The cradle joins the caddy's post to its base and holds the power supply behind the post. We need 5,000 a year, for wet pool decks.

Datum: centre line, top face of the base, y rearward from the front screw row.
- Base: screws of 4.2 mm at (±60, 0), (±150, 0) and (±179, 144).
- Post: 108 × 40 mm, leaning 9° forward, its foot centred at y −37 and 119 up. Its rear face is 94 wide, 20 behind its centre; its flanks are 106 wide 6 mm further forward. M5 bolts cross it at x ±26, 20 and 83 above the foot.
- Supply: 308 × 92 mm, 292 wide in its lower half, 1.6 kg, front at y 6. It drops in from above and behind.
- Two corner posts of the base rise 85 mm, within x 126 to 168 and y 69 to 126 on each side.

Tipping the caddy back puts 65 N on a grip 0.97 m above the base.

The tipping moment governs: 65 N × 0.97 m = 63 N m at the base. At the post, the two bolt rows are 63 mm apart and take about 54 N m, reckoned at the lower row. So the post presses on the cradle with up to 860 N at the upper row, and each lower bolt is pulled with up to 400 N.

I mould it in PP, drawn to the front, as a shell with an open rear for the supply. The rear 12 mm of the post sit in a channel with 0.4 to 0.9 mm of side play, and its foot stands on a ledge. Behind the 3 mm front, six upright and three level ribs carry the bolt forces down and outward. The bolts pass between the upright ribs. The cheeks are 3.5 mm thick, because their free edges are pressed when the caddy tips, and the lowest rib runs on along them.

The 3 mm floor is notched for the corner posts. Its six screw holes lie across the draw, so they are drilled in a jig.

CAD program (build123d, mm):

```python
"""Caddy cradle, drawn about the middle of the post's top end, with z up along the post.

ON_POST sets it in its place on the caddy, where the brief's datum lies at y 266, z 116.
"""

import math
from build123d import *

WALL = 3
THIN = 2.5
CLEAR = 4.6
TAIL_Z = 116
POST_LEAN = 9
POST_TOP = (142, 783)
POST_L = 555
POST = [(37, -20), (53, -5), (54, 10), (53, 14), (47, 20)]  # half of the post's section
POST_BOLTS, CRADLE_BOLTS = (26, -36), (-472, -535)
CRADLE_Y = 8
CHEEK = [(52, -380), (52, -485, 60), (104, -604, 40), (192, -668), (192, -800)]  # side view of the cradle's open rear
CRADLE = [(192, -760), (190, -560, 500), (174, -428, 70), (0, -394, 420)]
CRADLE_SCREWS = [(s * x, y) for s in (1, -1) for x, y in ((60, 266), (150, 266), (179, 410))]
STAY_X, STAY_Z, STAY_T = (12, 42, 72), (-444, -545, -616), 3  # upright and level ribs behind the cradle's front, which take the post's moment
CHEEK_T, CHEEK_RIB = 3.5, (170, 3.8)  # the lowest rib runs on along each cheek, whose free edge is pressed when the caddy is tipped back: inner edge and root
SUPPLY, SUPPLY_Y = (308, 92, 250), 272
FENCE = (126, 148, 168, 335, SUPPLY_Y + SUPPLY[1] + 1, 392)
SPACE = {"x": lambda u, v, w: Vector(w, u, v), "y": lambda u, v, w: Vector(u, w, v), "z": lambda u, v, w: Vector(u, v, w)}


def tan(degrees):
    return math.tan(math.radians(degrees))


def rect(u0, u1, v0, v1, r=0):
    return [(u0, v0, r), (u1, v0, r), (u1, v1, r), (u0, v1, r)]


def both(half):
    """The corners of a half outline, and their mirror images about u = 0."""
    return half + [(-p[0], *p[1:]) for p in half[::-1] if p[0]]


def outline(corners, axis, level, inset=0.0):
    """A closed wire through corners (u, v, radius) across an axis, drawn in by inset."""
    flat = [Vector(*c[:2]) for c in corners]
    hand = math.copysign(1, sum(a.cross(b).Z for a, b in zip(flat, flat[1:] + flat[:1])))
    turns = []
    for k, (corner, p) in enumerate(zip(corners, flat)):
        a, b = (p - flat[k - 1]).normalized(), (flat[(k + 1) % len(flat)] - p).normalized()
        p += Vector(-a.Y - b.Y, a.X + b.X) * (hand * inset / (1 + a.dot(b)))
        if len(corner) > 2 and corner[2]:
            r, half = max(corner[2] - inset * math.copysign(1, hand * a.cross(b).Z), 0.3), math.acos(a.dot(b)) / 2
            turns.append([p - a * r * math.tan(half), p + (b - a).normalized() * r * (1 / math.cos(half) - 1), p + b * r * math.tan(half)])
        else:
            turns.append([p])
    turns = [[SPACE[axis](p.X, p.Y, level) for p in turn] for turn in turns]
    edges = []
    for turn, after in zip(turns, turns[1:] + turns[:1]):
        edges += [Edge.make_three_point_arc(*turn)] if len(turn) > 1 else []
        edges += [Edge.make_line(turn[-1], after[0])] if (after[0] - turn[-1]).length > 1e-5 else []
    return Wire(edges)


def prism(corners, axis, a, b, draft=0.0, inset=0.0):
    """An outline extruded along an axis from a to b; it narrows toward b by the draft."""
    if not draft:
        return Solid.extrude(Face(outline(corners, axis, a, inset)), SPACE[axis](0, 0, b - a))
    return stack(corners, axis, [(a, inset), (b, inset + abs(b - a) * tan(draft))])


def stack(corners, axis, levels):
    """An outline carried through levels (place on the axis, inset)."""
    return Solid.make_loft([outline(corners, axis, *level) for level in levels], ruled=True)


def block(x0, x1, y0, y1, z0, z1):
    return prism(rect(x0, x1, y0, y1), "z", z0, z1)


def peg(axis, at, a, b, d, draft=0.0):
    """A round pin along an axis, d across at a; it narrows toward b by the draft."""
    foot = Plane(SPACE[axis](*at, a), z_dir=SPACE[axis](0, 0, b - a))
    return Solid.make_cone(d / 2, d / 2 - abs(b - a) * tan(draft), abs(b - a), foot) if draft else Solid.make_cylinder(d / 2, abs(b - a), foot)


def web(axis, p, q, a, b, thick):
    """A rib from p to q across an axis; it is so thick at a, and thins toward b by the draft."""
    p, q = Vector(p), Vector(q)
    half = (q - p).normalized().cross(Vector(0, 0, thick / 2))
    return prism([(v.X, v.Y) for v in (p + half, q + half, q - half, p - half)], axis, a, b, 0.55)


ON_POST = Pos(0, *POST_TOP) * Rot(POST_LEAN, 0, 0)  # from the top of the leaning post to the caddy's own axes


def on_tail(rise):
    """All that lies under a height over the base's tail, seen from the post."""
    return block(-300, 300, 100, 600, -200, TAIL_Z + rise).moved(ON_POST.inverse())


NECK_SEATS, SPACER_SEATS = ([(s * POST_BOLTS[0], z) for s in (1, -1) for z in levels] for levels in (POST_BOLTS[1:], CRADLE_BOLTS))

arch, deep = both(CRADLE), 200
body = stack(arch, "y", [(CRADLE_Y, 14), (CRADLE_Y + 3, 7), (CRADLE_Y + 9, 2.5), (CRADLE_Y + 18, 1), (deep, -1.5)])
channel = both([(POST[3][0] + 2, CRADLE_Y - 1), (POST[3][0] + 0.5, POST[3][1] + 0.3), (POST[4][0] + 0.3, POST[4][1])])

def seat(wall):
    """The channel in which the post stands."""
    side_view = [(0, -POST_L - wall - 0.25), (POST[4][1] + 5, -POST_L - wall + 0.06), (POST[4][1] + 5, -380), (0, -380)]
    return prism(channel, "z", -POST_L - 9, -380, inset=-wall) & prism(side_view, "x", -70, 70)

def ahead_of(y):
    return block(-300, 300, 100, y, 0, 500).moved(ON_POST.inverse())
# The upright ribs end before the supply, the level ones before the way of the screws in the floor.
stays = [web("y", (s * x, -700), (s * x, -380), CRADLE_Y, 70, STAY_T) & ahead_of(SUPPLY_Y - 1) for x in STAY_X for s in (1, -1)]
stays += [web("y", (-200, z), (200, z), CRADLE_Y, 70, STAY_T) & ahead_of(CRADLE_SCREWS[0][1] - 6) for z in STAY_Z]
stays += [web("y", (s * CHEEK_RIB[0], STAY_Z[-1]), (s * 200, STAY_Z[-1]), CRADLE_Y, 130, CHEEK_RIB[1]) for s in (1, -1)]
room = stack(arch, "y", [(CRADLE_Y + WALL, 14.6), (CRADLE_Y + 5.3, 9), (CRADLE_Y + 10.3, 5.6), (CRADLE_Y + 18.3, CHEEK_T + 1), (deep + 1, CHEEK_T - 1.5)]) - on_tail(WALL) - seat(WALL)
with BuildPart() as cradle:
    add(body - on_tail(0))
    add(room.cut(*stays), mode=Mode.SUBTRACT)
    band = prism(arch, "y", CRADLE_Y + 24, 110, -0.6, 0) - prism(arch, "y", CRADLE_Y + 24, 110, -0.6, THIN)  # the ribbed band along its flanks
    add([band & prism(rect(-250, 250, z, z + 3.8), "y", 112, 20, 0.55) for z in range(-590, -455, 7)])
    add([seat(0), prism([*CHEEK, (260, -800), (260, -380)], "x", -250, 250)], mode=Mode.SUBTRACT)
    add([peg("y", at, 0, 40, 5.5) for at in SPACER_SEATS], mode=Mode.SUBTRACT)
    notch = [(FENCE[0] - 1, FENCE[4] - 1), (FENCE[1] - 1.5, FENCE[4] - 1), (FENCE[1] - 1, FENCE[3] - 1), (FENCE[2] + 1, FENCE[3] - 1), (FENCE[2] + 3, 470), (FENCE[0] - 3, 470)]
    add([prism([(s * x, y) for x, y in notch], "z", TAIL_Z - 1, TAIL_Z + WALL + 1).moved(ON_POST.inverse()) for s in (1, -1)], mode=Mode.SUBTRACT)
    add([peg("z", at, TAIL_Z - 1, TAIL_Z + 5, CLEAR).moved(ON_POST.inverse()) for at in CRADLE_SCREWS], mode=Mode.SUBTRACT)

result = cradle.part
```
